In a pressure washer pump this part links a connecting rod to a ceramic plunger sleeve and keeps it straight. Measure from the wrist pin's axis, toward the water.
- Connecting rod: an eye 10 mm wide and 18.3 mm across, on a 10 × 18 mm hardened pin. It swings about 6 degrees each way.
- Guide: a 22 mm bore in aluminium, oiled by splash.
- Oil seal: for a 14 mm rod, from 27 to 34 mm at mid-stroke. The stroke is 9.2 mm.
- Sleeve: 15 mm outside, 8.1 mm bore, 40 mm long, starting at 41 mm behind a 1 mm copper washer. Water must not pass through its bore.
- The pump chamber ends at 95 mm at mid-stroke.
- Load: 5.15 kN of push, 57 times a second.
- One end runs in oil, the other in water. 24,000 a year.

One end is wet and the other has to resist wear, so I make it of 420 stainless, which takes hardening. It is turned, slotted, reamed, hardened and ground.

The crosshead is 21.95 mm across and 29 mm long. A 10.5 mm slot takes the rod's eye, and the pin is pressed through both cheeks in a 9.98 mm hole. Between crosshead and seal the stroke displaces (380 − 154) mm² × 9.2 mm = 2.1 cm³ of oil and air. Two flutes along the crosshead let that pass, or it would be pumped against the seal.

The 14 mm stem has a lead-in for the seal's lip. Its shoulder takes the plunger's push. An M8 stud, ending at 89.5 mm, goes through the sleeve for a nut and washer. A groove 5.7 mm across holds an O-ring and a backup ring in the sleeve's bore. At 6 N m the nut pulls about 3,750 N, which is 147 MPa in that groove.

The model, in FreeCAD:

```python
"""Plunger rod. The wrist pin's axis is at z = 0 and lies along x; the water is toward -z."""

import FreeCAD as App
import Part
from FreeCAD import Vector

M8 = (8, 1.25)
PLAY = 0.05
PIN_SEAT = 9.98
GUIDE_D, CROSSHEAD_TOP, CROSSHEAD_END, SLOT_W, SLOT_END = 22, 9, -20, 10.5, -10
STEM_D = 14
STEM_END = -40
STUD_GROOVE = -47
STUD_END = -89.5
FLUTE_D, FLUTE_Y = 9.525, 12.2


def turned(outside):
    """A body about z from (diameter, z) corners that rise in z."""
    corners = [(0, outside[0][1]), *outside, (0, outside[-1][1])]
    points = [Vector(d / 2, 0, z) for d, z in corners]
    profile = Part.Face(Part.makePolygon(points + points[:1]))
    return profile.revolve(Vector(0, 0, 0), Vector(0, 0, 1), 360)


PLUNGER_ROD = [(6.4, STUD_END), (M8[0], STUD_END + 0.8), (M8[0], STUD_GROOVE), (5.7, STUD_GROOVE), (5.7, STUD_GROOVE + 3.15), (M8[0], STUD_GROOVE + 3.15), (M8[0], STEM_END), (STEM_D - 0.8, STEM_END),
               (STEM_D, STEM_END + 1.5), (STEM_D, CROSSHEAD_END), (GUIDE_D - 1, CROSSHEAD_END), (GUIDE_D - PLAY, CROSSHEAD_END + 0.5), (GUIDE_D - PLAY, CROSSHEAD_TOP)]

slot = Part.makeBox(SLOT_W, 2 * GUIDE_D, GUIDE_D, Vector(-SLOT_W / 2, -GUIDE_D, SLOT_END))
pin_seat = Part.makeCylinder(PIN_SEAT / 2, 2 * GUIDE_D, Vector(-GUIDE_D, 0, 0), Vector(1, 0, 0))
# oil and air pass the crosshead here, to and from the rod seal
flutes = [Part.makeCylinder(FLUTE_D / 2, -2 * STEM_END, Vector(0, y, STEM_END)) for y in (-FLUTE_Y, FLUTE_Y)]

rod = turned(PLUNGER_ROD).cut(slot).cut(pin_seat)
for flute in flutes:
    rod = rod.cut(flute)

result = rod.removeSplitter()
Part.show(result)
```
